- Holds a small aerial or a compass away from a drone's landing leg.
- Datum: the leg's axis. The leg is a painted aluminium tube, 16 across, smooth here, and must not be drilled.
- It carries either a flat aerial, 70 × 10 × 3 and 6 g, or a compass, 22 × 16 × 7 and 5 g. Both are stuck on by their flat backs, long side along the leg.
- The device's back must stand at least 15 clear of the leg's surface, because metal close by disturbs it.
- Its thin cable is tied along the leg.
- Turned to any direction at assembly, then fixed for good.
- Vibration, spray and wet grass.
- Three per craft, 300 a year.

The leg may not be drilled, so the mount is a ring that slides on, is turned to its direction and bonded. Its bore is 16.2, which leaves 0.1 all round for adhesive, with a 0.3 chamfer at each end. The ring is 19 outside and 20 long: a thin 1.4 wall, but a bond area of about 1,000 mm² for a load of 6 g.

One web, 3 thick, reaches out to a pad 12 wide, 20 long and 2 thick. The pad's face is 26 from the leg's axis, which puts the device 18 clear of the metal. The pad is wider than the aerial and gives the compass most of its back to stick to.

PA12 does not screen a radio or pull at a compass, and it stands the wet. Powder printing makes 300 a year without a tool. The section is the same along its whole length, so it prints standing on end. A printed bore can come out up to 0.3 small and would then not pass over the leg, so each is opened to 16.2 with an adjustable reamer before bonding.

CAD program (CadQuery, mm):

```python
"""Leg mount. Bonded round a leg; it holds an aerial or the compass clear of it."""

import cadquery as cq

LEG_D = 16
TEE_PLAY = 0.2
MOUNT_D = 19
MOUNT_L = 20
MOUNT_WEB = 3
MOUNT_REACH = 26
MOUNT_PAD_W = 12
MOUNT_PAD_T = 2

web = cq.Workplane("XY").box(MOUNT_REACH, MOUNT_WEB, MOUNT_L, centered=(False, True, True))
pad = (
    cq.Workplane("XY")
    .box(MOUNT_PAD_T, MOUNT_PAD_W, MOUNT_L, centered=(False, True, True))
    .translate((MOUNT_REACH - MOUNT_PAD_T, 0, 0))
)

mount = (
    cq.Workplane("XY")
    .cylinder(MOUNT_L, MOUNT_D / 2)
    .union(web)
    .union(pad)
    .faces(">Z")
    .workplane(origin=(0, 0, 0))
    .hole(LEG_D + TEE_PLAY)
    .edges(cq.selectors.RadiusNthSelector(0))
    .chamfer(0.3)
)

result = mount
```
